This conductor joins a screw clamp to soldered leads under a terminal block. Distances are from the clamp's screw axis, and down from the face the cable is pressed on.

- Clamp cage: 6 long, window 3.6 wide. The conductor lies on its floor, 1.2 below the pressed face.
- The block has room from 6.7 behind the axis to 5.7 in front of it. Its opening below is 4.4 wide and its underside is 14.7 down.
- Poles stand 7.5 apart.
- Up to two leads of 4 mm², each about 2.5 across, are hooked in before soldering. The iron comes from the front, below the block.
- It may carry an earth fault until a 25 A fuse clears.
- Needed: 9,000 a year.

Copper ETP carries the fault current and solders well; tin keeps both joints bright. At 3.4 x 1.2 mm the section is 4.1 mm², matched to the 4 mm² lead. A progressive die stamps and bends it.

The flat part runs from 6.6 behind the axis to 3.2 in front, right through the cage, so the cable presses on full support. It then turns straight down, with an inside radius of one thickness. Its front face is at 5.6, which just clears the block.

The tag hangs below the underside, where the iron can reach it without melting the plastic. There it widens to 5.4, and 2.1 mm of air is left to the next pole's tag. The eye is a slot 5 x 2.6, room for two leads one above the other. Beside it 3.4 mm² of copper remains, over a short length that the solder and leads bridge.

The model, in build123d:

```python
"""Small bar."""

from types import SimpleNamespace
from build123d import *

SMALL = SimpleNamespace(
    pitch=7.5, depth=16.5, top=17.5, shoulder=12.5, floor=0, sill=-1.2, mouth=(4.4, 7.5), axis=9, hole=3.8, pad=5.5, marker=(2.8, 2, 5),
    cage=(6, 5.5, 11), roof=3, width=3.4, plate=0.6, tag=16.4, bend=90,
    thread=3, lead=0.5, shank=8, head=(5.5, 2), slot=0.8, travel=4.3)
BAR_T, TAG_W, TAG_END, EYE = 1.2, 5.4, 4, (5, 2.6)  # two leads of 4 mm2 hook into the eye
BACK = 0.3
PLAY = 0.1
SKIN = 2


def bed(t):
    """Where a bar's flat begins and ends, from the screw's axis."""
    return BACK + SKIN + PLAY - t.axis, t.cage[0] / 2 + 2 * PLAY


def tag(t):
    """Middle plane of a bar's solder tag, at its eye; the bar's top lies at z = 0 under the screw."""
    return Pos(bed(t)[1], 0, -2 * BAR_T) * Rot(Y=t.bend) * Pos(t.tag, 0, 1.5 * BAR_T)


t = SMALL

with BuildPart() as strip:
    with BuildSketch(Plane.XZ):
        with BuildLine():
            flat = Line(*[(x, -BAR_T / 2) for x in bed(t)])
            bend = JernArc(flat @ 1, flat % 1, 1.5 * BAR_T, -t.bend)
            PolarLine(bend @ 1, t.tag, -t.bend)
        trace(line_width=BAR_T)
    extrude(amount=t.width / 2, both=True)
    with BuildSketch(Plane(tag(t))):
        RectangleRounded(2 * TAG_END, TAG_W, BAR_T / 2)
    extrude(amount=BAR_T / 2, both=True)
    with BuildSketch(Plane(tag(t))):
        SlotOverall(*EYE)
    extrude(amount=BAR_T, both=True, mode=Mode.SUBTRACT)

result = strip.part
```
